- Pivoted stop that lets a robot's turret pass half a turn each way. The turret's dog pushes it over the top; it falls onto the other side and blocks the dog there.
- Datum: its pivot, a horizontal 20 mm pin, held at both ends. It swings in a vertical slot 31 mm wide.
- Two buffer sleeves, 40 mm across, sit 50 mm to either side of the pivot and 2.5 mm above it. The stop should rest on them leaning 34°.
- Struck, it squeezes a buffer by 2 mm. At 37.5° an iron anvil takes its flank, 97 to 130 mm from the pivot.
- The dog's upright side ends 98 mm above the pivot. The heads of the dog's bolts pass 154 mm above it, and all else on the turret passes higher.
- Worst blow: 150 kN, level, from a runaway.
- Dusty, unlubricated. 300 a year.

Two heights settle the length. Upright, the nose must pass under the bolt heads at 154; leaning 37.5°, it must still catch a dog that ends at 98. With 133 between the end centres and a half width of 20, the nose stands at 153 upright. That leaves only 1 mm, so the outline must be cut to within 0.3. Leaning, it reaches 125, which overlaps the dog by 27.

The half width of 20 also makes it rest on the buffers at 34°. It is 30 thick, for half a millimetre to each wall.

Under the blow the anvil carries about 150 × 105 / 113 = 140 kN, or 140 MPa over 33 × 30. The slope of the flank also loads the pin with some 94 kN. The eye has 10 mm of metal on each side of its hole, so 94,000 / (2 × 10 × 30) = 157 MPa, and more at the hole's edge. Mild steel would be too near its yield. The stop is therefore cut by water jet from quenched and tempered 42CrMo4 plate, its bore reamed to 20.1 so that it falls freely, and blackened. A flame would harden its edges, which could then crack under the blow, and is too coarse for the 1 mm above the nose.

CAD program (build123d, mm):

```python
"""Swing stop, lying flat: the pivot's axis is Z, through the origin, and the nose points along +X. Its two faces are at z = 0 and z = 30."""

import math
from collections import namedtuple
from build123d import *

def spot(side, level, p):
    """The point at that level of the side's axis; p holds the two other coordinates, in the order x, y, z."""
    k = "XYZ".index(side[1])
    return (*p[:k], level, *p[k:])


def on(side, level, p=(0, 0)):
    """A place on a face that looks toward that side, with its z pointing out."""
    return Plane(spot(side, level, p), (0, 1, 0) if side[1] == "X" else (1, 0, 0), spot(side, int(side[0] + "1"), (0, 0))).location


Hub = namedtuple("Hub", "x y r")
AXIS = [(0, 0)]
Facing = namedtuple("Facing", "side level size at high corner", defaults=(AXIS, 8, 11))
Bore = namedtuple("Bore", "side level d depth at", defaults=(AXIS,))
Seat = namedtuple("Seat", "side level d depth at", defaults=(AXIS,))  # a bore to H7, with a lead-in
Drill = namedtuple("Drill", "side level d depth at", defaults=(AXIS,))
Sink = namedtuple("Sink", "side level d depth at", defaults=(AXIS,))  # ends in the drill's point
Tap = namedtuple("Tap", "side level d depth at through", defaults=(AXIS, False))


class Pinhole(Seat):
    """A blind seat that is drilled and reamed in a jig, and ends in the drill's point."""


LEAD_IN = 0.8
PITCH = {3: 0.5, 4: 0.7, 5: 0.8, 6: 1, 8: 1.25, 10: 1.5, 12: 1.75, 16: 2, 20: 2.5, 24: 3}
STOP_LONG = 133
STOP_HALF = 20
STOP_THICK = 30


def outline(nodes):
    """A face through nodes, anticlockwise: (x, y, r) is a corner rounded to r, a Hub a circle that the edge wraps."""
    count = len(nodes)
    centres = [Vector(n[0], n[1]) for n in nodes]
    wraps = [n[2] if isinstance(n, Hub) else 0 for n in nodes]
    lines = []
    for k in range(count):
        m = (k + 1) % count
        span = centres[m] - centres[k]
        out = span.normalized().rotate(Axis.Z, -math.degrees(math.acos((wraps[k] - wraps[m]) / span.length)))
        lines.append([centres[k] + out * wraps[k], centres[m] + out * wraps[m]])
    ways = [(b - a).normalized() for a, b in lines]
    arcs = []
    for k, node in enumerate(nodes):
        turn = math.atan2(ways[k - 1].cross(ways[k]).Z, ways[k - 1].dot(ways[k]))
        if not wraps[k]:
            back = node[2] * math.tan(abs(turn) / 2)
            lines[k - 1][1], lines[k][0] = centres[k] - ways[k - 1] * back, centres[k] + ways[k] * back
        if node[2]:
            arcs.append(Edge.make_tangent_arc(lines[k - 1][1], ways[k - 1], lines[k][0]))
    face = Face(Wire(arcs + [Edge.make_line(a, b) for a, b in lines]))
    return face if face.normal_at().Z > 0 else -face


def section(nodes):
    return Pos(nodes.x, nodes.y) * Face(Wire.make_circle(nodes.r)) if isinstance(nodes, Hub) else outline(nodes)


def box_nodes(x0, x1, y0, y1, r):
    return [(x0, y0, r), (x1, y0, r), (x1, y1, r), (x0, y1, r)]


def spun(points):
    """A solid of revolution about Z through (radius, z) points."""
    return Solid.revolve(Face(Wire.make_polygon([(r, 0, z) for r, z in points])), 360, Axis.Z)


def cutter(cut):
    """What one machined feature takes away: its mouth is at z = 0, and the tool comes from +z."""
    if isinstance(cut, Facing):
        if isinstance(cut.size, tuple):
            w, h = cut.size
            return Solid.extrude(outline(box_nodes(-w / 2, w / 2, -h / 2, h / 2, cut.corner)), (0, 0, cut.high))
        return Solid.make_cylinder(cut.size / 2, cut.high)
    r = cut.d / 2
    if isinstance(cut, Tap) and not cut.through:
        core, end = r - PITCH[cut.d] / 2, cut.depth + 3 * PITCH[cut.d]
        return spun([(0, 0), (r, 0), (r, -cut.depth), (core, -cut.depth), (core, -end), (0, -end - 0.36 * core)])
    if isinstance(cut, Seat):
        return spun([(0, 0), (r + LEAD_IN, 0), (r, -LEAD_IN), (r, -cut.depth), (0, -cut.depth - 0.6 * r * isinstance(cut, Pinhole))])
    return spun([(0, 0), (r, 0), (r, -cut.depth), (0, -cut.depth - 0.6 * r * isinstance(cut, Sink))])


def machine(cuts):
    """Takes the listed faces, bores and holes out of the part that is being built."""
    for kind in (Facing, Seat, Bore, Sink, Drill, Tap):
        tools = [on(cut.side, cut.level, p) * cutter(cut) for cut in cuts if isinstance(cut, kind) for p in cut.at]
        if tools:
            add(tools, mode=Mode.SUBTRACT)


SWING_STOP = [Hub(0, 0, STOP_HALF), Hub(STOP_LONG, 0, STOP_HALF)]
SWING_STOP_CUTS = [Seat("+Z", STOP_THICK, 20.1, STOP_THICK)]
nodes = SWING_STOP
thick = STOP_THICK
holes = ()
windows = ()
cuts = SWING_STOP_CUTS

with BuildPart() as part:
    with BuildSketch():
        add(section(nodes))
        for d, places in holes:
            with Locations(*places):
                Circle(d / 2, mode=Mode.SUBTRACT)
        for window in windows:
            add(section(window), mode=Mode.SUBTRACT)
    extrude(amount=thick)
    machine(cuts)

result = part.part
```
